This is the housing at the front of the robot's wrist, round the last reducer and the bearing that carries the tool. Measure forward from the front face of the wrist body.

- The circular spline, 50 mm across and 6 wide, stands 3 mm out of the body. Six 3.5 mm holes go through it on a 44 mm circle.
- The flexing cup behind the tool is 35.3 mm across.
- A crossed roller bearing, 25 x 41 x 8, lies from 24 to 32 mm. Its outer ring is split and must be clamped endways.
- The seal cap has a 49 mm bore, presses on that ring at 32 mm and has a rim that reaches back to 29.7 mm.
- Four long M3 screws run from cap to body, 29 mm from the axis and 38 degrees to either side of the plane that the wrist swings in.

The tool weighs 2 kg, 140 mm off the axis; peak torque is 19 N m. The wrist swings in a fork 73 mm wide. Thirty a year.

Bearing and spline must run true to each other, so both seats belong in one turned piece. I take 6061 bar, drill it on the mill and anodise it black.

The back has a recess 50 mm across and 3 mm deep. The spline fills it and stands as far into the wrist body, so it centres the nose and no other register is needed. Six M3 threads behind the recess hold the spline.

A 38 mm bore gives the cup room to flex and leaves a 1.5 mm shoulder for the bearing. The bearing's seat is 41 H6 but only 7.8 mm deep. The 8 mm ring stands 0.2 mm proud, so the cap clamps it before touching the nose. The cap's rim keeps a 0.2 mm gap for the same reason, and centres on a 49 mm spigot.

The outside is 66 mm, which takes the four through screws and leaves 3.5 mm to each cheek of the fork.

The model, in build123d:

```python
"""Wrist nose. Housing of the last reducer, J6, and its bearing. z runs forward along their axis, and the front face of the wrist body lies at z = 38."""

import math
from build123d import *

WRIST = 85
DOWN = (Align.CENTER, Align.CENTER, Align.MAX)
X, Y, Z = Vector(1, 0, 0), Vector(0, 1, 0), Vector(0, 0, 1)
PITCH = {3: 0.5, 4: 0.7, 5: 0.8, 6: 1, 8: 1.25, 10: 1.5}
TAP_DRILL = {3: 2.5, 4: 3.3, 5: 4.2, 6: 5, 8: 6.8}
CLEAR = {3: 3.4, 4: 4.5, 5: 5.5, 6: 6.6, 8: 9, 10: 12}
LEAD = 0.5  # lead-in of bores and spigots
FIT = 0.02


def at(point, normal, along=None):
    """A place on a face: z stands out of it."""
    return Location(Plane(point, x_dir=along or (Y if abs(Vector(normal).X) > 0.9 else X), z_dir=normal))


def ring(place, circle, count, z=0, start=0):
    return [place * Rot(0, 0, start + 360 * k / count) * Pos(circle / 2, 0, z) for k in range(count)]


def lifted(places, z):
    return [place * Pos(0, 0, z) for place in places]


SPLINE_D = 50
SPLINE_CIRCLE = 44
CUP_L = 18.5
ROLLER_BEARING = (25, 41, 8)
WRIST_BORE = 38
BODY_FRONT = 38
FLANGE_T = 12
SPACER_T = 2.5
J6_BEARING_Z = WRIST - FLANGE_T - 3 - ROLLER_BEARING[2]
J6_UNIT = at((0, 0, J6_BEARING_Z - SPACER_T - CUP_L), -Z)
NOSE_R = 33
NOSE_STEP = 24.5
NOSE_SCREWS = [Rot(0, 0, a) * Pos(29, 0, 0) for a in (38, 142, 218, 322)]


def turned(profile):
    """The half section of a round piece from its corners (radius, z); a third number chamfers that corner."""
    return Face(Wire.make_polygon([(r, 0, z) for r, z in chamfered(profile)]))


def chamfered(profile):
    points = []
    for k, (r, z, *chamfer_size) in enumerate(profile):
        for q in (profile[k - 1], profile[(k + 1) % len(profile)]) if chamfer_size else ():
            part = chamfer_size[0] / math.dist((r, z), q[:2])
            points.append((r + (q[0] - r) * part, z + (q[1] - z) * part))
        points += [] if chamfer_size else [(r, z)]
    return points


def holes(places, d, depth):
    """Plain holes, down from each place."""
    with Locations(*places):
        Cylinder(d / 2, depth, align=DOWN, mode=Mode.SUBTRACT)


def tapped(places, d, depth):
    """Blind threads, with the core hole three pitches deeper."""
    holes(places, d, depth)
    holes(places, TAP_DRILL[d], depth + 3 * PITCH[d])


J6_SEAT, J6_TOP = J6_UNIT.position.Z, J6_BEARING_Z + ROLLER_BEARING[2]
NOSE_PROFILE = [(NOSE_R, BODY_FRONT, LEAD), (NOSE_R, J6_TOP - 2.5, 0.3), (NOSE_STEP - FIT, J6_TOP - 2.5), (NOSE_STEP - FIT, J6_TOP - 0.2, LEAD), (ROLLER_BEARING[1] / 2, J6_TOP - 0.2, LEAD), (ROLLER_BEARING[1] / 2, J6_BEARING_Z),
                (WRIST_BORE / 2, J6_BEARING_Z), (WRIST_BORE / 2, J6_SEAT), (SPLINE_D / 2, J6_SEAT), (SPLINE_D / 2, BODY_FRONT, LEAD)]

with BuildPart() as nose:
    revolve(turned(NOSE_PROFILE), Axis.Z)
    holes(lifted(NOSE_SCREWS, J6_TOP), CLEAR[3], J6_TOP - BODY_FRONT)
    tapped(ring(J6_UNIT, SPLINE_CIRCLE, 6), 3, 8)

result = nose.part
```
